- Carries a toy's drive wheel in the middle and a crank on each end.
- Datum: the drive wheel's middle plane.
- The wheel's hub is 7 mm long, centred on the datum, with a 1.9 mm press bore that opens to 2.5 mm at its mouths. It must not be pressed too far, and must slip round under overload at 0.17 N·m.
- Wooden walls stand from 10.2 to 12.7 mm each side, with 2.2 mm running holes.
- A 3 mm collar with a 1.9 mm bore is pushed on outside each wall, with 0.3 mm of end play. An identical moulded crank follows, filling 16 to 24 mm.
- A child fits the cranks. They must drive without slipping and stand half a turn apart.
- Worst load, on one crank: 11 N across the shaft, 15.4 mm outside the wall, with 12 N outward at 10 mm radius.
- 20,000 a year.

The 1.9 mm bores and 2.2 mm holes call for 2 mm wire. It is C45, 48 mm long, headed and then ground at the ends.

Heading raises one shoulder, 3.4 mm across and 1 mm long, starting 3.5 mm from the datum. The wheel is pressed against it. Under the wheel the wire stays plain, so that slipping does not cut the bore, and nothing stands proud where walls and collars must pass.

Each end has a flat 8 mm long that leaves 1.5 mm of the wire. It drives the crank, and its inner end stops the crank 16 mm from the datum, which sets the end play. Both flats face the same way and are ground in one holding. Identical cranks facing each other then stand opposed, as each one's arm lies along its flat.

The worst load bends the wire at the wall with 11 × 15.4 + 12 × 10 = 290 N·mm, or 370 MPa. The flat's inner end, 3.3 mm farther out, is worse off. Its edge has a section modulus of 0.79 mm³ along the flat and 0.59 mm³ square to it, and with the 11 N on the slant it sees 12 × 10 / 0.79 + 11 × 12.1 × √(1/0.79² + 1/0.59²) = 430 MPa. Soft heading wire yields at about 350 MPa and would bend, so the wire must be ordered drawn to a yield of at least 500 MPa. A hand's full pull would be too much for it.

CAD program (build123d, mm):

```python
"""Crankshaft."""

from build123d import *

SIDES = (-1, 1)                 # left, right
PLY = 2.5
SHAFT_D, SHAFT_LEAD = 2, 0.3
INSIDE_W = 20.4                 # between the walls
WALL_X = (INSIDE_W + PLY) / 2
WALL_OUT = WALL_X + PLY / 2
WHEEL_HUB_L = 7
PIN_NECK = 0.2
COLLAR_L = 3
END_PLAY = 0.3
CRANKSHAFT_L = 48
PULLEY_X = CRANKSHAFT_L / 2     # a crank's outer face
FLAT_Y = 0.5
FLAT_L = PULLEY_X - (WALL_OUT + END_PLAY + COLLAR_L)
STOP_D, STOP_L = 3.4, 1         # a headed shoulder stops the drive wheel in the middle


def shaft_profile(length, *shoulder):
    """Half of a wire shaft with chamfered ends, as (radius, z)."""
    r = SHAFT_D / 2
    end = [(r, length / 2 - SHAFT_LEAD), (r - SHAFT_LEAD, length / 2), (0, length / 2)]
    return [*[(x, -z) for x, z in reversed(end)], *shoulder, *end]


STOP_Z = -WHEEL_HUB_L / 2
CRANKSHAFT_PROFILE = shaft_profile(CRANKSHAFT_L, (SHAFT_D / 2, STOP_Z - STOP_L - PIN_NECK), (SHAFT_D / 2 + PIN_NECK, STOP_Z - STOP_L), (STOP_D / 2, STOP_Z - STOP_L),
                                   (STOP_D / 2, STOP_Z), (SHAFT_D / 2 + PIN_NECK, STOP_Z), (SHAFT_D / 2, STOP_Z + PIN_NECK))

with BuildPart() as part:
    with BuildSketch(Plane.XZ):
        Polygon(*CRANKSHAFT_PROFILE, align=None)
    revolve(axis=Axis.Z)
    with Locations(*[(0, FLAT_Y, side * (CRANKSHAFT_L - FLAT_L) / 2) for side in SIDES]):
        Box(SHAFT_D, SHAFT_D, FLAT_L, align=(Align.CENTER, Align.MIN, Align.CENTER), mode=Mode.SUBTRACT)

result = part.part
```
